Each side of a pallet stacker's carriage is closed by a cheek that ties two cross tubes together and holds one end of the fork shaft. The shaft's axis is the datum. The shaft is 30 in diameter. The upper tube, 50 deep and 60 high, is centred 65 behind the axis at the same height; the lower one, of equal section, lies 310 below the upper. Both butt against the cheek's inner face. A retaining ring on the shaft sits 12.3 outside that face. At the hydraulic relief the shaft pulls 3.8 kN forward and 1.9 kN down. The truck works indoors, and 600 cheeks are needed a year.

A flat plate does this job, laser cut from 12 mm S355. That thickness fills the space up to the retaining ring with 0.3 to spare.

The plate covers both tube ends, from the lower tube's bottom edge to the upper one's top, 370 in all. Its rear edge is flush with the tubes, and its front edge stands 6 ahead of them, which leaves a ledge for a weld.

Round the 30.4 hole is a boss of 30 radius. The shaft's 4.3 kN gives only 12 MPa of bearing pressure, and about the same in the two 14.8 mm walls beside the hole. Thickness is therefore set by stiffness and welding, not by the pin.

From the boss the front edge runs back along a tangent and joins the straight part through a 150 radius. This leads the forward pull into the plate without a notch, and removes metal that carries little.

The model, in build123d:

```python
"""Carriage cheek."""

import math
from build123d import *

LIFT = 1000
FORK_Z = 90 + LIFT
CROSS_Y = (415, 465)
CROSS_H = 60
CROSS_Z = (FORK_Z + 35, FORK_Z + 345)
CARRIAGE_Z = (CROSS_Z[0] - CROSS_H / 2, CROSS_Z[1] + CROSS_H / 2)
CHEEK_T = 12
SHAFT_Y = 505
SHAFT_HOLE = 30.4
BOSS_R = 30
CUT = Mode.SUBTRACT

rear, front, bottom = CROSS_Y[0] - SHAFT_Y, CROSS_Y[1] + 6 - SHAFT_Y, CARRIAGE_Z[0] - CROSS_Z[1]
with BuildPart() as p:
    with BuildSketch(Plane.YZ) as s:
        with BuildLine():
            boss = CenterArc((0, 0), BOSS_R, -25, 115)
            waist = PolarLine(boss @ 0, ((boss @ 0).X - front) / math.sin(math.radians(25)), -115)
            Polyline(boss @ 1, (rear, BOSS_R), (rear, bottom), (front, bottom), waist @ 1)
        make_face()
        fillet(s.vertices().sort_by_distance(waist @ 1)[0], 150)
        Circle(SHAFT_HOLE / 2, mode=CUT)
    extrude(amount=CHEEK_T / 2, both=True)

result = p.part
```
